Trainees fit a sensor of their own choice to a slotted training plate and aim it by hand, and this piece holds it. The plate's slots take M5 nuts; the sensor's axis is level, 40 mm above the plate, with a barrel or lead of up to 6 mm through the middle and two M3 screws opposite each other, 13 mm from the axis, about which it must turn at least 50° each way. Expect 20 N of hand force at the sensor, indoor use and frequent refitting, with 50 pieces a year.

Frequent refitting by hand calls for a single screw in the foot: the bracket slides along its slot, swings about the screw and is clamped in one go. It is a plain angle in 2 mm DC01, laser-cut, bent, tumbled against sharp edges and powder coated.

The upright is 42 mm wide and 64 mm high. A 6.6 mm hole passes the barrel, and two curved slots of 13 mm radius sweep 110°, so the sensor turns 55° each way. More than 6 mm of metal stays outside them.

The foot is 24 mm long, with its screw 11 mm from the upright's inner face, which leaves room for the screw's head beside the bend. A push of 20 N at 40 mm bends the foot at its hole, where 36.5 mm of width is left: 800 / 24 = 33 MPa.

CAD program (OpenSCAD, mm):

```openscad
// Sensor bracket.

$fn = 96;

eps = 0.01;

CLEAR_3 = 3.4;
CLEAR_5 = 5.5;
CLEAR_6 = 6.6;
SHEET = 2;
ANGLE_W = 42;
ANGLE_H = 64;
ANGLE_FOOT = 24;
ANGLE_SCREW = 13;
ANGLE_EYE = 40;
CORNER_R = 2;
SLOT_R = 13;
SLOT_SWEEP = 110;

function arc(c, r, from, to) =
    let (n = ceil($fn * abs(to - from) / 360))
    [for (i = [0 : n])
        let (a = from + (to - from) * i / n)
        c + r * [cos(a), sin(a)]];

module curved_slots(r, sweep, width, middles) {
    for (middle = middles) {
        start = middle - sweep / 2;
        end = middle + sweep / 2;
        polygon(concat(
            arc([0, 0], r + width / 2, start, end),
            arc([0, 0], r - width / 2, end, start)
        ));
        for (a = [start, end])
            rotate(a) translate([r, 0]) circle(d = width);
    }
}

// Section of the bent strip, drawn in x and z.
module bent(t) {
    centre = [ANGLE_SCREW - 2 * t, 2 * t];
    polygon(concat(
        [[ANGLE_SCREW - ANGLE_FOOT, 0]],
        arc(centre, 2 * t, -90, 0),
        [[ANGLE_SCREW, ANGLE_H], [ANGLE_SCREW - t, ANGLE_H]],
        arc(centre, t, 0, -90),
        [[ANGLE_SCREW - ANGLE_FOOT, t]]
    ));
}

// Waste outside a rounded corner at the origin.
module corner_waste(r) {
    difference() {
        translate([-eps, -eps]) square(r + eps);
        translate([r, r]) circle(r);
    }
}

// Extrudes a sketch drawn in y and z through the upright sheet.
module through_upright() {
    translate([ANGLE_SCREW - SHEET - eps, 0, 0])
        rotate([90, 0, 90])
            linear_extrude(SHEET + 2 * eps) children();
}

difference() {
    rotate([90, 0, 0])
        linear_extrude(ANGLE_W, center = true) bent(SHEET);

    // Rounded corners of the foot and the upright
    for (side = [0, 1]) mirror([0, side, 0]) {
        translate([ANGLE_SCREW - ANGLE_FOOT, -ANGLE_W / 2, -eps])
            linear_extrude(SHEET + 2 * eps) corner_waste(CORNER_R);
        through_upright()
            translate([-ANGLE_W / 2, ANGLE_H])
                mirror([0, 1]) corner_waste(CORNER_R);
    }

    // Screw hole in the foot
    translate([0, 0, -eps])
        cylinder(d = CLEAR_5, h = SHEET + 2 * eps);

    // Eye and curved slots in the upright
    through_upright()
        translate([0, ANGLE_EYE]) {
            circle(d = CLEAR_6);
            curved_slots(SLOT_R, SLOT_SWEEP, CLEAR_3, [45, 225]);
        }
}
```
